Behind a motor's brake an encoder has to be held against turning, and the brake's dust kept away from it. One part should do both.

Datum: the brake's rear face, on the axis, z rearward. The brake is 170 across, with a 64 bore and three M5 threads, 8 deep, on a 98 circle at 30°, 150° and 270°. The shaft's tail, 40 across, ends at z = −2. A 20 mm stub goes on to the encoder. A circlip on the shaft ends at z = −6.25.

The encoder's body is 50 across. It has two thin spring wings, 16 wide, in the plane z = 10. They reach radius 54 and are held by M3 screws on the 98 circle at 0° and 180°. When warm, the frame moves the wings 0.4 rearward against the shaft, so they must be free to flex. Two plugs and a cable tie need M3 threads on the same circle at 86°, 123° and 300°. 400 a year.

Everything here is round about one axis except the small holes, so the part is turned from 6061-T6 and drilled in a jig.

It is a disc, 112 across and 10 thick, which brings its rear face to the wings' plane. A spigot of 63.95, 4 mm long, centres it in the brake's bore and stops 2.25 mm short of the circlip.

The wings may touch only the rim. Inside 84 mm the face is therefore dished 2 mm deep, five times the 0.4 mm that the frame moves. Between the encoder's body and the rim about 17 mm of each wing stays free to flex.

Against dust the hole through the middle is stepped: 41 round the shaft's tail, then 21 round the stub. Both leave 0.5 mm all round, so nothing rubs, and dust has to turn a corner to get through.

Three 5.5 mm holes take the screws into the brake. Five M3 holes on the same 98 circle hold the wings, plugs and tie.

CAD program (build123d, mm):

```python
"""Encoder carrier. The lid of the brake, on its cool friction plate; the encoder's wings rest on its rim alone."""

import math
from build123d import *

CLEAR = {3: 3.4, 4: 4.5, 5: 5.5, 6: 6.6, 8: 9}
LEAD = 0.8  # lead-in chamfer of seats and spigots
SENSOR_ANGLE = 135
TIE_ANGLE = 300
BRAKE_PLUG, SENSOR_PLUG = (98, 5), (SENSOR_ANGLE, 2.5)  # place on the carrier, and pitch: neither plug fits the other's socket
PLUG_LUG = 12
BRAKE_S = 528
BRAKE_L = 66
BRAKE_BORE = 64
HUB_BORE = 40
TAIL_S = 592
STUB_D = 20
CARRIER_OD, CARRIER_T, CARRIER_SPIGOT_L, CARRIER_CIRCLE, CARRIER_M = 112, 10, 4, 98, 5
CARRIER_DISH_D, CARRIER_DISH = 84, 2  # room for the wings to flex: the warm frame outgrows the shaft by 0.4
DUST_GAP, TAIL_ROOM = 0.5, 2  # the carrier shuts the brake's bore with a stepped gap round the shaft's tail and the stub
WING_M = 3
CARRIER_S = BRAKE_S + BRAKE_L
CARRIER_SPIGOT_D = BRAKE_BORE - 0.05
CARRIER_BORE, CARRIER_STEP_D, CARRIER_STEP_Z = STUB_D + 2 * DUST_GAP, HUB_BORE + 2 * DUST_GAP, TAIL_S + TAIL_ROOM - CARRIER_S


def polar(radius, angle):
    return radius * math.cos(math.radians(angle)), radius * math.sin(math.radians(angle))


def round_about(diameter, count, first=0):
    return [polar(diameter / 2, first + 360 * k / count) for k in range(count)]


CARRIER_HOLES = round_about(CARRIER_CIRCLE, 3, 30)
WING_HOLES = round_about(CARRIER_CIRCLE, 2)
LUG_HOLES = [polar(CARRIER_CIRCLE / 2, angle) for angle in (BRAKE_PLUG[0] - PLUG_LUG, SENSOR_PLUG[0] - PLUG_LUG, TIE_ANGLE)]
UP = (Align.CENTER, Align.CENTER, Align.MIN)


def half_section(*corners):
    """The face to revolve about Z, from (diameter, z) corners."""
    return Face(Wire.make_polygon([(d / 2, 0, z) for d, z in corners]))


def round_bar(diameter, start, end, places=((0, 0),), mode=Mode.ADD):
    with Locations(*[(x, y, min(start, end)) for x, y in places]):
        Cylinder(diameter / 2, abs(end - start), align=UP, mode=mode)


def bore(diameter, start, end, places=((0, 0),)):
    round_bar(diameter, start, end, places, Mode.SUBTRACT)


def carrier_hollow():
    """The (diameter, z) corners of the carrier's inside, from the encoder's side."""
    floor = CARRIER_T - CARRIER_DISH
    return [(CARRIER_DISH_D, CARRIER_T), (CARRIER_DISH_D - 2 * CARRIER_DISH, floor), (CARRIER_BORE, floor), (CARRIER_BORE, CARRIER_STEP_Z), (CARRIER_STEP_D, CARRIER_STEP_Z), (CARRIER_STEP_D, -CARRIER_SPIGOT_L)]


spigot = CARRIER_SPIGOT_D
with BuildPart() as carrier:
    revolve(half_section((spigot - 2 * LEAD, -CARRIER_SPIGOT_L), (spigot, LEAD - CARRIER_SPIGOT_L), (spigot, 0), (CARRIER_OD, 0),
                         (CARRIER_OD, CARRIER_T - LEAD), (CARRIER_OD - 2 * LEAD, CARRIER_T), *carrier_hollow()), Axis.Z)
    bore(CLEAR[CARRIER_M], 0, CARRIER_T, CARRIER_HOLES)
    bore(WING_M, 0, CARRIER_T, WING_HOLES + LUG_HOLES)

result = carrier.part
```
